Warm air from a mower's blade motor leaves through the roof. This cover lets it out and keeps falling rain and clippings off the opening and off a service hatch.

Datum: x from the centre line, y rearward, z from the ground.

- It stands on a flat roof at z 480 that runs from y −313 to 431.
- The air opening has a rim up to z 495, from y −155 to 75 and x ±140.
- The hatch cover spans y 95 to 385 and x ±160. Its screw heads reach z 486.
- Separate side walls, cut to match this part's profile, are welded on at x ±165 and screwed to the roof. From y 77 rearward the top of each folds inward, to x ±110 at y 350.
- Nothing may stand above z 600.
- Sun, rain and branches. 300 a year.

Nine air slots in one panel decide the process. A turret punch cuts the blank and presses the louvres in one set-up, so a small forming tool in the turret does the work of a press die, which 300 a year wouldn't pay for. The sheet is 1.5 mm DC01, then bent on a brake.

The cover runs from y −277 to 392, over both rim and hatch. Its top at z 526 leaves about 30 mm above the rim for a drip plate and for air to spread. Front and rear slope down to short upright ends that stand on the roof.

Each louvre is 16 mm wide and rises 4 mm, which leaves a slot 2.5 mm high facing forward, under a sloping roof of its own that sheds vertical rain. All nine are 290 mm long, and together they open about 64 cm². Whether that cools the motor enough is to be tested.

Louvres alone would keep rain off neither the air opening nor the hatch: each sheds its water onto the flat top, where the next slot's sill stands no higher, so on a climb the water runs in and drips through. So no louvre stands over the hatch, and a drip plate of 1.5 mm sheet hangs under the top, from y −165 to 85 and x ±150 with its underside at z 510. It overhangs the rim by 10 mm all round and leaves the air 15 mm below it and 13 mm above. The foremost slot lies ahead of the plate and drips onto the roof in front of the rim. The plate's rear edge is bent down to z 490, so that on a climb its water lands ahead of the hatch; what then runs along the roof is left to the hatch's seal.

Four tabs, bent up from the plate's sides, are welded to the top before the side walls close it in. The gap above the plate is then too narrow to spray, so both its faces are primed first.

The part in CadQuery (millimetres):

```python
"""Lid."""

import math

import cadquery as cq

SKIN = 1.5
SEAM = 0.2  # this part stands back by half of it where a side wall is welded on
TROUGH_Z = 480
LID_X, LID_Z, LID_FRONT, LID_REAR = 165, 526, -277, 392
LID_BROW, LID_LIP_Z = -242, 496
LID_WAIST, LID_TAIL, LID_TAIL_X, LID_TAIL_Z = 77, 350, 110, 504
LOUVRE_W, LOUVRE_H, LOUVRE_Y, LOUVRE_PITCH = 16, 4, -179, 31.5
LOUVRE_LENGTHS = [290] * 9  # none over the hatch
DRIP_X, DRIP_YS, DRIP_Z, DRIP_LIP_Z = 150, (-165, 85), 511.5, 490  # the drip plate's top face, and its rear lip's lower edge
DRIP_TAB_X, DRIP_TAB_YS, DRIP_TAB_W = 155, (-140, 60), 20
Z = cq.Vector(0, 0, 1)


def folded(panels, t, inward, welded_to=()):
    """Sheet metal from panels of corner points on one of its faces. The metal lies toward inward of the first panel;
    each later one is bent from the first that shares an edge with it, and other shared edges are welded corners."""
    count = len(panels)
    panels = [[cq.Vector(p) for p in panel] for panel in [*panels, *welded_to]]
    rims = [list(zip(p, p[1:] + p[:1])) for p in panels]
    winding = [sum((a.cross(b) for a, b in rim), cq.Vector()).normalized() for rim in rims]

    def into(i, k):
        return winding[i].cross(rims[i][k][1] - rims[i][k][0]).normalized()

    def shared(i, j):
        return [
            (k, m)
            for k, e in enumerate(rims[i])
            for m, f in enumerate(rims[j])
            if all(min((p - q).Length for q in f) < 1e-3 for p in e)
        ]

    metal, back, bends = {0: winding[0] if winding[0].dot(inward) > 0 else -winding[0]}, {}, []
    for j in range(1, count):
        i = next(i for i in range(j) if shared(i, j))
        k, m = shared(i, j)[0]
        u, v = into(i, k), into(j, m)
        angle, axis = (-u).getAngle(v), (-u).cross(v).normalized()
        metal[j] = metal[i] * math.cos(angle) + axis.cross(metal[i]) * math.sin(angle)
        reach = 2 * t if v.dot(metal[i]) > 0 else -t
        back[i, k] = back[j, m] = abs(reach) * math.tan(angle / 2)
        bends.append((i, k, j, m, axis, angle, reach))
    for i in range(count):
        for j in set(range(len(panels))) - {i}:
            for k, m in shared(i, j):
                u, v = into(i, k), into(j, m)
                thickness = t * math.tan((-u).getAngle(v) / 2) if v.dot(metal[i]) > 0 else 0
                back.setdefault((i, k), thickness + (SEAM if j < count else SEAM / 2))
    trimmed = []
    for i in range(count):
        corners = []
        for k, point in enumerate(panels[i]):
            h = (k - 1) % len(panels[i])
            u, v, a, b = into(i, h), into(i, k), back.get((i, h), 0), back.get((i, k), 0)
            c = u.dot(v)
            corners.append(point + (u * (a - b * c) + v * (b - a * c)) * (1 / (1 - c * c)))
        trimmed.append(corners)
    solids = [
        cq.Solid.extrudeLinear(cq.Wire.makePolygon(p, close=True), [], metal[i] * t)
        for i, p in enumerate(trimmed)
    ]
    for i, k, j, m, axis, angle, reach in bends:
        spans = [sorted(p.dot(axis) for p in (trimmed[n] * 2)[e : e + 2]) for n, e in ((i, k), (j, m))]
        start, end = max(spans[0][0], spans[1][0]), min(spans[0][1], spans[1][1])
        a, b = (trimmed[i][k] + axis * (s - trimmed[i][k].dot(axis)) for s in (start, end))
        section = cq.Wire.makePolygon([a, b, b + metal[i] * t, a + metal[i] * t], close=True)
        centre = a + metal[i] * reach
        solids.append(cq.Solid.revolve(section, [], math.degrees(angle), centre, centre + axis))
    return cq.Workplane(obj=solids[0].fuse(*solids[1:]).clean())


def profile_panels(points, half):
    """Panels of a section (y, z) that runs from x = -half to half."""
    return [[(-half, *a), (half, *a), (half, *b), (-half, *b)] for a, b in zip(points, points[1:])]


LID = [[(x * s, y, LID_Z) for s in (1, -1) for x, y in ((LID_X, LID_BROW), (LID_X, LID_WAIST), (LID_TAIL_X, LID_TAIL))[::s]]]
LID += profile_panels([(LID_BROW, LID_Z), (LID_FRONT, LID_LIP_Z), (LID_FRONT, TROUGH_Z)], LID_X)
LID += [[(-LID_TAIL_X, LID_TAIL, LID_Z), (LID_TAIL_X, LID_TAIL, LID_Z), (LID_X, LID_REAR, LID_TAIL_Z), (-LID_X, LID_REAR, LID_TAIL_Z)]]
LID += profile_panels([(LID_REAR, LID_TAIL_Z), (LID_REAR, TROUGH_Z)], LID_X)
LID_SIDE = [
    [(LID_X, y, z) for y, z in ((LID_FRONT, TROUGH_Z), (LID_REAR, TROUGH_Z), (LID_REAR, LID_TAIL_Z), (LID_WAIST, LID_Z), (LID_BROW, LID_Z), (LID_FRONT, LID_LIP_Z))],
    [(LID_X, LID_WAIST, LID_Z), (LID_X, LID_REAR, LID_TAIL_Z), (LID_TAIL_X, LID_TAIL, LID_Z)],
]
LOUVRES = [(LOUVRE_Y + i * LOUVRE_PITCH, length) for i, length in enumerate(LOUVRE_LENGTHS)]


def lid_blank():
    return folded(LID, SKIN, -Z, LID_SIDE + [[(-x, y, z) for x, y, z in panel] for panel in LID_SIDE])


def louvre(length):
    """The wedge of a pressed louvre, open toward -y."""
    top = length / 2 - LOUVRE_H
    front = (
        cq.Workplane("XZ")
        .polyline([(-length / 2, 0), (length / 2, 0), (top, LOUVRE_H), (-top, LOUVRE_H)])
        .close()
        .extrude(LOUVRE_W, both=True)
    )
    side = (
        cq.Workplane("YZ")
        .polyline([(-LOUVRE_W / 2, 0), (LOUVRE_W / 2, 0), (-LOUVRE_W / 2, LOUVRE_H)])
        .close()
        .extrude(length, both=True)
    )
    return front.intersect(side)


def drip_plate():
    """Catches what runs in through the louvres; four tabs hang it from the top."""
    fore, aft = DRIP_YS
    tabs = [(y - DRIP_TAB_W / 2, y + DRIP_TAB_W / 2) for y in DRIP_TAB_YS]
    side = [(DRIP_X, fore)]
    for a, b in tabs:
        side += [(DRIP_X, a), (DRIP_TAB_X, a), (DRIP_TAB_X, b), (DRIP_X, b)]
    side += [(DRIP_X, aft)]
    panels = [[(x, y, DRIP_Z) for x, y in side] + [(-x, y, DRIP_Z) for x, y in side[::-1]]]
    panels += profile_panels([(aft, DRIP_Z), (aft, DRIP_LIP_Z)], DRIP_X)
    for x in (-DRIP_TAB_X, DRIP_TAB_X):
        panels += [[(x, a, DRIP_Z), (x, b, DRIP_Z), (x, b, LID_Z - SKIN), (x, a, LID_Z - SKIN)] for a, b in tabs]
    return folded(panels, SKIN, -Z)


wedges = [louvre(length).translate((0, y, LID_Z)) for y, length in LOUVRES]
lid = lid_blank()
for wedge in wedges:
    lid = lid.union(wedge)
for wedge in wedges:
    lid = lid.cut(wedge.translate((0, 0, -SKIN)))
lid = lid.union(drip_plate())  # welded on by its tabs

result = lid
```
